Design the pot that stores one BT40 tool in a ring magazine and tilts it 90° for the change arm. Measure from the pivot axis, z toward the tool.

- **Holder:** 7:24 taper, 65.4 mm long, Ø44.45 at z = 115. Its flange, from z = 117, has two 16.1 mm drive slots along the pivot axis, open outward from 22.6 mm radius. The pull stud's Ø15 knob spans z = 14.6 to 21.6, then a 45° shoulder narrows to a Ø10 neck. Stop the holder turning or slipping out, but let the arm pull it straight off.
- **Wheel:** a slot 30.6 mm wide, crossed by a 12.2 mm groove for the pivots. A ledge at z = −51.4, from 20 to 36 mm inward, stops the tail from below.
- **Tilting fork:** 22 mm thick, jaw 24.6 mm, centred 40 mm inward at z = −40. It pushes with 630 N. Elsewhere a fixed ring at z = −27.7 keeps the pot upright.

Pots stand 86 mm apart. Tools weigh up to 8 kg. Expect oil and coolant mist. Yearly need: 12,000.

At 12,000 a year a mould pays, and it forms cone, claws, pivots and tail in one piece. The material is PA6-GF30.

- **Mould:** two halves part along the pivot axis, so the open frame has 1° draft that way. A slide forms the cone, the flange's face and the keys.
- **Cone:** it clears the taper by 0.1 mm a side. Its wall is about 3.5 mm.
- **Claws:** two fingers hook behind the stud's knob. Their hooks stand about 13.9 mm apart at the middle, so each springs out 0.55 mm as the Ø15 knob passes. That strains its root, 15.5 mm below the hook's edge, by 1.5 × 2.5 × 0.55 / 15.5² = 0.9% at every tool change, where PA6-GF30 stands about 1.2% repeatedly. Hooks 12.9 mm apart would strain it by about 1.5%. The roots have 1 mm radii, as a sharp corner would add to the strain. The two claws still hold about 130 N, against the 78 N that the heaviest tool weighs.
- **Keys:** 16 mm wide and 8 mm high. The flange starts 2 mm out, so they enter its slots by 6 mm and stop the holder turning.
- **Pivots:** Ø12, reaching 24 mm from the middle, which leaves 24 − 15.3 = 8.7 mm in the groove on each side. They are hollow to avoid thick plastic.
- **Tail:** a Ø24 round end, because it turns in the fork's jaw during the tilt. The fork gives 630 N × 0.04 m = 25 N m at the start.

The part in FreeCAD (millimetres):

```python
"""Pot. BT40 pot: a cone on an open frame, in which two claws catch the pull stud. The keys for the holder's drive slots and the trunnions lie along y; the tail points to the wheel's middle."""

import math
import FreeCAD as App
import Part
from FreeCAD import Vector

SIDES = (-1, 1)
DRAFT = 1  # degrees, on walls that the mould forms
GAUGE, TAPER_LONG = 44.45, 65.4  # BT40 spindle, 7:24
TAPER_END = GAUGE - TAPER_LONG * 7 / 24
KEY_DEEP = 8
POT_LONG = 115
POT_TAIL = 40
POT_HALF, POT_WALL, TRUNNION, TAIL_ROLLER = 15, 3.5, (12, 24), 24  # a trunnion's diameter and reach
POT_KEY = (16, 25.5, 28.5)  # width at its root; from the pot's axis


def oblong(u0, u1, v0, v1, r=0):
    return [(u0, v0, r), (u1, v0, r), (u1, v1, r), (u0, v1, r)]


def mirrored(points):
    """An outline from its half, mirrored in its first coordinate."""
    return [*points, *[(-u, *rest) for u, *rest in reversed(points)]]


def across(axis, at):
    """The sketch plane square to an axis. Its coordinates are x, z across "y"; x, y across "z"."""
    if axis == "y":
        return App.Placement(Vector(0, at, 0), App.Rotation(Vector(1, 0, 0), 90))
    return App.Placement(Vector(0, 0, at), App.Rotation())


def outline(points, inset=0):
    """A wire from counterclockwise corners (u, v) or (u, v, radius), moved inward by the inset."""
    corners = [Vector(p[0], p[1], 0) for p in points]
    ends = []
    for k, (corner, point) in enumerate(zip(corners, points)):
        radius = point[2] if len(point) > 2 else 0
        back = (corners[k - 1] - corner).normalize()
        ahead = (corners[(k + 1) % len(corners)] - corner).normalize()
        middle = (back + ahead).normalize()
        half = back.getAngle(ahead) / 2
        shift = math.copysign(inset, ahead.cross(back).z)  # negative at a hollow corner
        corner = corner + middle * (shift / math.sin(half))
        if radius:
            radius -= shift
        leg = radius / math.tan(half)
        crown = corner + middle * (radius / math.sin(half) - radius)
        ends.append((corner + back * leg, crown, corner + ahead * leg, radius))
    edges = []
    for k, (first, crown, last, radius) in enumerate(ends):
        edges.append(Part.LineSegment(ends[k - 1][2], first).toShape())
        if radius:
            edges.append(Part.Arc(first, crown, last).toShape())
    return Part.Wire(edges)


def lean(height):
    """How far a drafted wall leans in over a height."""
    return height * math.tan(math.radians(DRAFT))


def drafted(axis, points, start, end):
    """An outline at start, extruded so that it narrows toward end by the draft."""
    root, tip = outline(points), outline(points, lean(abs(end - start)))
    root.Placement = across(axis, start)
    tip.Placement = across(axis, end)
    return Part.makeLoft([root, tip], True, True)


def disc(r, start, end):
    """A drafted disc around the tail roller's axis, from start to end along y."""
    long = abs(end - start)
    way = Vector(0, math.copysign(1, end - start), 0)
    return Part.makeCone(r, r - lean(long), long, Vector(POT_TAIL, start, -POT_TAIL), way)


end, roller = POT_LONG - TAPER_LONG, TAIL_ROLLER / 2
mouth, throat = GAUGE / 2 + 0.1, TAPER_END / 2 + 0.1

cheek = [(-17, end), (-17, -13, 12), (0, -13, 6), (POT_TAIL - 10, 3 - POT_TAIL), (POT_TAIL - 2, 10 - POT_TAIL), (17, -7, 10), (17, end)]
# The draft leaves 1 mm of the radii at the claws' roots in the middle
window = mirrored([(8, 6.5, 1.3), (8, 21.6), (7.2, 22.4), (7.2, 23.7), (9, 30), (10, 30), (10, 6.5, 1.3), (13.2, 6.5), (13.2, end - 4)])
pocket = [(-13.2, 3, 1), (-13.2, -9.3, 8), (1.3, -9.3, 6), (POT_TAIL - 5.5, 4 - POT_TAIL), (POT_TAIL - 3, 6 - POT_TAIL), (13.2, -8.2, 6), (13.2, 3, 1)]

# Frame
solids = []
for s in SIDES:
    solids.append(drafted("y", cheek, 0, s * POT_HALF))
    solids.append(disc(roller, 0, s * (POT_HALF - 1)))
pot = solids[0].multiFuse(solids[1:])

for s in SIDES:
    pot = pot.cut(drafted("y", window, s * POT_HALF, 0))
    pot = pot.cut(drafted("y", pocket, s * POT_HALF, s * POT_WALL / 2))
    pot = pot.cut(disc(roller - POT_WALL, s * POT_HALF, s * POT_WALL / 2))

# Trunnions
r, reach = TRUNNION[0] / 2, TRUNNION[1]
for s in SIDES:
    root, way, long = Vector(0, s * POT_WALL / 2, 0), Vector(0, s, 0), reach - POT_WALL / 2
    trunnion = Part.makeCone(r + lean(POT_HALF), r - lean(reach - POT_HALF), long, root, way)
    pot = pot.fuse(trunnion.cut(Part.makeCone(2.3, 2.7, long, root, way)))

# Cone and its rim
rim = POT_LONG - POT_WALL
pot = pot.multiFuse([
    Part.makeCone(throat + POT_WALL - 0.5, mouth + POT_WALL - 0.5, rim - (end - 4), Vector(0, 0, end - 4)),
    Part.makeCone(mouth + POT_WALL - 0.5, 30, 0.5, Vector(0, 0, rim)),
    Part.makeCylinder(30, POT_WALL - 0.5, Vector(0, 0, rim + 0.5)),
])
pot = pot.cut(Part.makeCone(throat - 0.2, throat, 5, Vector(0, 0, end - 5)))
pot = pot.cut(Part.makeCone(throat, mouth, TAPER_LONG, Vector(0, 0, end)))

# Keys
for s in SIDES:
    key = oblong(-POT_KEY[0] / 2, POT_KEY[0] / 2, *sorted(s * y for y in POT_KEY[1:]), 1)
    pot = pot.fuse(drafted("z", key, POT_LONG, POT_LONG + KEY_DEEP))

result = pot.removeSplitter()
Part.show(result)
```
